At each end of its stroke, a gripper's piston lands on a soft ring that also sets the end position.

- Seat: a recess in the cylinder cover, 15.2 mm across and 1.5 mm deep, with an undercut 16.2 mm across over the 1 mm next to its floor. The ring must stay in by itself.
- The piston's flat face, 17 mm across, must stop 3 mm from the recess floor.
- A 10 mm rod slides through the middle and must not rub.
- Moving mass about 0.3 kg at 100 mm/s, then a steady 141 N.
- Air at 0.1 MPa must be able to start the piston off the ring, so it must reach the covered part of the piston face.
- Greased, 60 cycles a minute.
- 20,000 a year.

The impact is small, ½ × 0.3 × 0.1² = 1.5 mJ, so the steady 141 N matters more. On about 66 mm² of contact that is 2.1 MPa, which TPU carries with little change in the stop position. It also stands grease and repeated blows.

The ring is 3 mm thick, 15 mm outside and 11 mm inside, which leaves 0.5 mm around the rod. A bead at the back, 16 mm across and 0.8 mm high, snaps into the undercut.

Four slots, 2 mm wide and 0.5 mm deep, cross the contact face. Without them the piston could seal on the ring, and pressure would miss up to π/4 × (15² − 10²) = 98 mm² of its 236 mm². That would hurt most at 0.1 MPa.

Injection moulding gives bead and slots in one shot, and 20,000 a year pays for the tool. The tool parts at the flat back, where the bead makes the ring widest, so the ring draws straight out.

CAD program (CadQuery, mm):

```python
"""Bumper."""

import cadquery as cq

BUMPER_D = 15
BUMPER_HOLE = 11
BUMPER_T = 3
BEAD_D, BEAD_T = 16, 0.8  # the bumper's bead snaps behind a lip of the cover
VENT_W, VENT_DEPTH = 2, 0.5  # let the air in behind a piston that lies on its bumper

bumper = (
    cq.Workplane("XY")
    .circle(BUMPER_D / 2)
    .extrude(BUMPER_T)
    .union(cq.Workplane("XY").circle(BEAD_D / 2).extrude(BEAD_T))
    .faces(">Z")
    .workplane(origin=(0, 0, 0))
    .hole(BUMPER_HOLE)
    .faces(">Z")
    .workplane(origin=(0, 0, 0))
    .polarArray(BUMPER_D / 2, 45, 360, 4)
    .rect(BUMPER_D / 2, VENT_W)
    .cutBlind(-VENT_DEPTH)
)

result = bumper
```
